Housing of an adhesive inlet valve, at 300 bar pulsating and 60 °C. Datum: the heated body's side face, x = 0, on the needle's axis; x points outward, z up.

Inserts go in from x = 0, each with O-rings:
- seat, 18 mm across, to x = 13.3. Its 24 mm flange stands 0.04 mm out of the body and must be clamped;
- core, 18 then 16 mm across, x = 13.5 to 29.5, fed with adhesive round x = 19.5;
- needle bush, 14 mm across with a 16 mm collar at its start, to x = 39.5. It pushes outward with 5.8 kN and needs barrier oil at x = 32.3, from front and back (M5 ports).

A 3 mm needle runs on to an air cylinder, 54.5 mm square, that stands at x = 62.5. Its spring needs 22 mm of diameter for 18 mm in front of the cylinder, and must be visible. Four M5 screws at y, z = ±19 run from cylinder to body.

The hose elbow (M18 × 1.5) leans 30° outward from vertical. 300 a year.

Everything follows the stack of inserts, so one stepped bore takes them all: 18, 16 and 14 mm. Each step has a 20° lead-in, and the bore narrows past each cross hole, so no O-ring drags over a sharp edge.

The bush ends on a web 4 mm thick. Shear there is 5.8 kN / (π × 14 × 4 mm²) = 33 MPa, but bending at the corner is far higher, and it pulses. That decides for 7075 over 6061; the web still needs a pressure-pulse test. The block is milled and hard anodised, with its bores, threads and sealing faces masked: the coat would take up the inserts' 0.04 mm of play and weaken that corner against the pulses.

Beyond the web a window 24 mm high and 19 mm deep runs right through from front to back. It gives the spring room and shows a leak at the needle.

A hump up to z = 47 carries the slanted hose face. From there a 6 mm passage meets the bore at x = 19.5, where the core takes its feed. The face at x = 0 clamps the seat's flange. Pockets in that face, hidden against the body, save weight.

CAD program (OpenSCAD, mm):

```openscad
// Inlet block.

$fn = 96;
eps = 0.01;

RAMP = 20;  // lead-in of each edge that an O-ring passes: its angle
MOUTH = 0.75;  // and its height at a bore's mouth
POINT = 140;  // angles of the drills' points
JIG_POINT = 118;
SCREW_CLEARANCE = 5.5;  // M5

PASSAGE = 6;
PORT_D = 16;
INLET_SCREWS = 19;
NEEDLE_D = 3;
WEB_T = 19;
BUSH_T = 23;
CORE_T = 33;
CORE_END = 49;
NEEDLE_OIL = 2.8;
NEEDLE_FEED = 6;
OIL_T = CORE_T - NEEDLE_OIL;
FEED_T = CORE_END - NEEDLE_FEED;
SPIGOT_D = PORT_D + 2;
NEEDLE_BUSH_D = PORT_D - 2;
VALVE_STEPS = [[SPIGOT_D, CORE_END - 9.2], [PORT_D, CORE_T - 3.4], [NEEDLE_BUSH_D, BUSH_T]];  // diameter, end

INLET_L = 62.5;
INLET_W = 60;
INLET_LOW = -30;
INLET_TOP = 32;
INLET_HUMP = 47;
INLET_WINDOW = 24;
HOSE_TILT = 30;
HOSE_RISE = 46;
HOSE_THREAD = 18;  // port M18 x 1.5, ISO 9974
HOSE_PORT = [
    INLET_L - FEED_T - PORT_D / 2 * tan(HOSE_TILT) + HOSE_RISE * sin(HOSE_TILT),
    0,
    HOSE_RISE * cos(HOSE_TILT)
];
POCKET_R = 5.5;

function ramp_length(height) = height / tan(RAMP);

// Tapped hole down from the origin, with its drilled core
module tapped(d, depth, pitch, point = POINT) {
    core_r = (d - pitch) / 2;
    core_depth = depth + 3 * pitch;
    rotate_extrude()
        polygon([
            [0, eps], [d / 2, eps], [d / 2, -depth],
            [core_r, -depth], [core_r, -core_depth],
            [0, -core_depth - core_r / tan(point / 2)]
        ]);
}

// Through hole down from the origin
module drill(d, depth) {
    translate([0, 0, -depth])
        cylinder(d = d, h = depth + eps);
}

// Pocket that saves weight, in the face at x = 0
module pocket(y, z, width, height, depth) {
    translate([-eps, y, z])
        rotate([90, 0, 90])
            linear_extrude(depth + eps)
                offset(r = POCKET_R)
                    square([width - 2 * POCKET_R, height - 2 * POCKET_R], center = true);
}

// The stepped bore of a valve block, with a lead-in at each step
module valve_bore() {
    last = len(VALVE_STEPS) - 1;
    end = INLET_L - VALVE_STEPS[last][1];
    rotate([0, 90, 0])
        rotate_extrude()
            polygon([
                [0, -eps],
                [SPIGOT_D / 2 + MOUTH, -eps],
                for (k = [0 : last])
                    let (
                        r = VALVE_STEPS[k][0] / 2,
                        start = k > 0 ? INLET_L - VALVE_STEPS[k - 1][1] : 0,
                        height = k > 0 ? VALVE_STEPS[k - 1][0] / 2 - r : MOUTH
                    )
                    each [[r + height, start], [r, start + ramp_length(height)]],
                [VALVE_STEPS[last][0] / 2, end],
                [0, end]
            ]);
}

// Front view (x, z) of the inlet block; the hose port lies in its slanted face.
module inlet_side() {
    slant = [for (z = [INLET_TOP, INLET_HUMP])
        [HOSE_PORT[0] + (HOSE_PORT[2] - z) / tan(HOSE_TILT), z]];
    offset(r = -10.5)
        offset(delta = 10.5)
            polygon([
                [0, INLET_LOW], [INLET_L, INLET_LOW], [INLET_L, INLET_TOP],
                slant[0], slant[1], [0, INLET_HUMP]
            ]);
}

difference() {
    rotate([90, 0, 0])
        linear_extrude(INLET_W, center = true)
            inlet_side();

    // window round the spring, where a leak shows
    translate([INLET_L - WEB_T, -INLET_W / 2 - eps, -INLET_WINDOW / 2])
        cube([WEB_T + eps, INLET_W + 2 * eps, INLET_WINDOW]);

    // pockets
    for (y = [-20.5, 20.5])
        pocket(y, 0, 13, 26, 26);
    pocket(0, -20.5, 26, 13, 26);
    pocket(0, 34.5, 52, 18, 13);

    valve_bore();

    // needle
    translate([INLET_L - BUSH_T - eps, 0, 0])
        rotate([0, 90, 0])
            cylinder(d = NEEDLE_D + 1, h = BUSH_T - WEB_T + 2 * eps);

    // screws
    for (y = [-INLET_SCREWS, INLET_SCREWS], z = [-INLET_SCREWS, INLET_SCREWS])
        translate([-eps, y, z])
            rotate([0, 90, 0])
                cylinder(d = SCREW_CLEARANCE, h = INLET_L + 2 * eps);

    // hose port
    translate(HOSE_PORT)
        rotate([0, HOSE_TILT, 0]) {
            tapped(HOSE_THREAD, 15, 1.5, JIG_POINT);
            drill(PASSAGE, HOSE_RISE - 5);
        }

    // front and back oil ports
    for (side = [-1, 1])
        translate([INLET_L - OIL_T, side * INLET_W / 2, 0])
            rotate([-90 * side, 0, 0]) {
                tapped(5, 6, 0.8);
                drill(3, (INLET_W - PORT_D) / 2 + 0.5);
            }
}
```
